On the roof of a small drone stands a sensor head. This piece fills the space between the head and the roof and hides the head's fixings and lead.

Datum: centre of the seat's floor in the roof.

- The seat is a recess of about 26.2 x 26.2 mm at its floor, with corners of about 4 mm, widening upward.
- The head's flat underside is 5.8 mm above the floor. It reaches 11.6 mm ahead of the datum and about 10 mm behind it. The head is 26 mm wide, with its lower edges rounded to 4.2 mm.
- Two round legs of the head, 4.0 mm at most, come down to the floor at 5.6 mm left and right.
- A cable passes 2 mm ahead of the centre. Its plug, 6.8 x 2.7 mm, must go through with its long side fore and aft.
- Load: 4.2 N on the head when the drone lands upside down.
- 100,000 a year, dry use.

This is a spacer that must look finished from every side. It is moulded in ABS as a hollow cap with 1.2 mm walls, open at the foot.

The foot is 26 x 26 mm with 4 mm corners, so it drops into the recess with about 0.1 mm round it. The sides rise almost straight for 1.4 mm and then lean in to a top 18.8 mm square. The top therefore stays under the head, and the mould opens straight up without slides.

The height is 5.8 mm, the same as the head's legs. When the head is drawn down, its legs stand on the roof and the plinth is held between the two, so it needs no fixing of its own.

Two 4.2 mm holes pass the legs and also stop the plinth from turning. A slot of 7.6 x 3.4 mm, long side fore and aft, passes the plug with at least 0.3 mm on each side.

The 4.2 N of an upside-down landing is shared by the legs and the plinth's walls.

The model, in build123d:

```python
"""Plinth."""

import math
from build123d import *

WALL = 1.2
PLAY = 0.2
HEAD_Z = 67.2
HEAD_H = 16.8
PLINTH_Y, PLINTH_Z, PLINTH_W, PLINTH_L = -6, 53, 26, 26
PLINTH_LEVELS = [(0, 0), (1.4, 0.1), (3.6, 2.6), (HEAD_Z - HEAD_H / 2 - PLINTH_Z, 3.6)]
SHELL_BOSS = 3.8
PLUG_WAY = (7.6, 3.4)  # the slot that passes the plug of the head's cable
HEAD_SCREW_X = 5.6
HEAD_LEAD_Y = -8


def outline(corners, inset=0, z=0):
    """A closed wire through corners (x, y) or (x, y, radius), drawn in by inset."""
    points = [Vector(c[0], c[1], z) for c in corners]
    turn = math.copysign(1, sum(a.cross(b).Z for a, b in zip(points, points[1:] + points[:1])))
    ends = []
    for k, corner in enumerate(corners):
        a, b = (points[k] - points[k - 1]).normalized(), (points[(k + 1) % len(points)] - points[k]).normalized()
        na, nb = (Vector(-v.Y, v.X) * turn for v in (a, b))
        tip = points[k] + (na + nb) * (inset / (1 + na.dot(nb)))
        radius = max(corner[2] - inset * math.copysign(1, a.cross(b).Z * turn), 0.3) if len(corner) > 2 and corner[2] else 0
        reach = radius * math.tan(math.radians(a.get_angle(b)) / 2)
        ends.append((tip - a * reach, a, tip + b * reach))
    edges = []
    for (start, way, end), following in zip(ends, ends[1:] + ends[:1]):
        if (end - start).length > 1e-6:
            edges.append(Edge.make_tangent_arc(start, way, end))
        edges.append(Edge.make_line(end, following[0]))
    return Wire(edges)


def oblong(x0, x1, y0, y1, radius=0):
    return [(x0, y0, radius), (x1, y0, radius), (x1, y1, radius), (x0, y1, radius)]


def centred(width, length, radius=0, x=0, y=0):
    return oblong(x - width / 2, x + width / 2, y - length / 2, y + length / 2, radius)


def stack(corners, levels, on=Plane.XY):
    """A ruled loft of one outline through levels (height, inset)."""
    return Solid.make_loft([on * outline(corners, inset, z) for z, inset in levels], ruled=True)


def plinth_room(wall):
    top = PLINTH_LEVELS[-1]
    return stack(centred(PLINTH_W, PLINTH_L, 4), [(max(z - 0.4 * wall, 0), inset + wall) for z, inset in PLINTH_LEVELS[:-1]] + [(top[0] - wall, top[1] + 0.85 * wall)])


with BuildPart() as plinth:
    add(stack(centred(PLINTH_W, PLINTH_L, 4), PLINTH_LEVELS))
    add(plinth_room(WALL), mode=Mode.SUBTRACT)
    with BuildSketch():
        with GridLocations(2 * HEAD_SCREW_X, 1, 2, 1):
            Circle(SHELL_BOSS / 2 + PLAY)
        with Locations((0, HEAD_LEAD_Y - PLINTH_Y)):
            RectangleRounded(*PLUG_WAY, 0.6, rotation=90)
    extrude(amount=PLINTH_LEVELS[-1][0], mode=Mode.SUBTRACT)

result = plinth.part
```
